If the control fails, the tilting hand of a robot's wrist runs past its 120° range, and something on the fork must meet it about 4° later and soften the blow. The place for it is a flat bed in the fork's throat, 162 mm behind the tilt axis, 120 mm wide and 80 mm high with 20.5 mm corners, with two M6 threads 12 mm deep on its middle line, 30 mm each side of the centre. The hand lands on it with its round housing, 200 mm across, and in normal work the hand's motor swings past it at a radius of 136 mm from the tilt axis. The worst case is 235 kg at 200 mm from the tilt axis, moving at 120°/s, in oil mist and grit; 1,500 a year.

The moving load brings ½ × 235 × 0.2² × 2.09² = 21 J and the motor's fast rotor about 30 J, and the hand adds a little. A block of rubber softens that blow without a mechanism that grit could jam. NBR stands the oil, and compression moulding forms the block complete with its screw holes.

- **Size:** 112 × 76 mm fills most of the bed, and 20 mm of height gives it room to yield.
- **Taper:** above 11 mm the sides lean in to a top of 100 × 64 mm. Less rubber meets the hand at first, so the force builds up gradually.
- **Screws:** two M6 button heads sit on an 8 mm floor inside 12 mm wells. Their tops stay 8.7 mm below the face, and a squeeze of 5 mm still keeps metal from meeting metal. The first metal to meet is elsewhere: at about 128°, with the block's edge squeezed some 7.5 mm, the flange of the hand's reducer reaches the fork's throat.
- **Change:** two screws release it after a hard hit.

How much of a full-speed blow it takes before metal meets, with the motor's power cut by 124°, has to be tested.

The rubber alone will not stop the hand. From first touch to metal there are only 4°, in which the hand presses some 4.5 cm³ of rubber aside at the block's edge. The 51 J alone would need about 11 MPa there, and NBR gives a few: at 3 MPa it takes some 14 J, and the other 37 J land on metal. A motor still pushing at its peak torque would add up to 2600 Nm × 0.07 = 180 J. So the block only softens the blow, and two things are asked of others before the damper is made:

- **Position limit, of the control cabinet's designer:** it still works when the control has failed, and cuts the motor's power by 124°, where the hand first touches. At 120°/s that is 33 ms after the end of the range, and at the 180°/s that the motor can reach only 22 ms. The drive does not have this limit yet.
- **Hard stop, of the fork's designer:** the fork's throat and the reducer's flange, with the wrist's gears behind them, have to bear the landing at 128°. Until the cut the motor can still speed the hand up, at most to the 180°/s that its 3000 rpm give. After the cut the load's weight can add 235 × 9.81 × 0.2 × 0.07 = 32 J on the way to 128°. The stop is therefore to be sized for 51 × 1.5² + 32 = 147 J, without the rubber's help. That they bear this is not yet shown.

The part in FreeCAD (millimetres):

```python
"""Wrist damper."""

import math
import FreeCAD as App
import Part
from FreeCAD import Vector

DAMPER_FLOOR = 8
WRIST_DAMPER_HEIGHT = 20


def polar(radius, angle, centre=(0, 0)):
    return centre[0] + radius * math.cos(math.radians(angle)), centre[1] + radius * math.sin(math.radians(angle))


def oblong(u0, u1, v0, v1, r):
    return [(u1 - r, v0 + r, r), (u1 - r, v1 - r, r), (u0 + r, v1 - r, r), (u0 + r, v0 + r, r)]


def grown(outline, by):
    return [(u, v, r + by) for u, v, r in outline]


def sketch(at, outline):
    bows = [[Vector(*polar(r, come + turn, (u, v)), at) for turn in (0, 45, 90)]
            for (u, v, r), come in zip(outline, (-90, 0, 90, 180))]
    edges = []
    for bow, following in zip(bows, bows[1:] + bows[:1]):
        edges.append(Part.Arc(*bow).toShape())
        edges.append(Part.LineSegment(bow[2], following[0]).toShape())
    return Part.Wire(edges)


def pad(outline, levels):
    """A drafted pad through levels (place along the axis, inset of the outline, edge radius)."""
    lump = Part.makeLoft([sketch(at, grown(outline, -inset)) for at, inset, _ in levels], True, True)
    for at, _, radius in levels:
        if radius:
            lump = lump.makeFillet(radius, [e for e in lump.Edges if all(abs(v.Z - at) < 1e-3 for v in e.Vertexes)])
    return lump


outline = oblong(-56, 56, -38, 38, 18)
height = WRIST_DAMPER_HEIGHT
spots = [(-30, 0), (30, 0)]
d = 6

piece = pad(outline, [(0, 0, 0), (height - 9, 0.6, 4), (height, 6, 2)])
for x, y in spots:
    piece = piece.cut(Part.makeCone(0.55 * d, 0.56 * d, DAMPER_FLOOR, Vector(x, y, 0)))
    piece = piece.cut(Part.makeCone(d, d + 0.5, height - DAMPER_FLOOR, Vector(x, y, DAMPER_FLOOR)))

result = piece
Part.show(result)
```
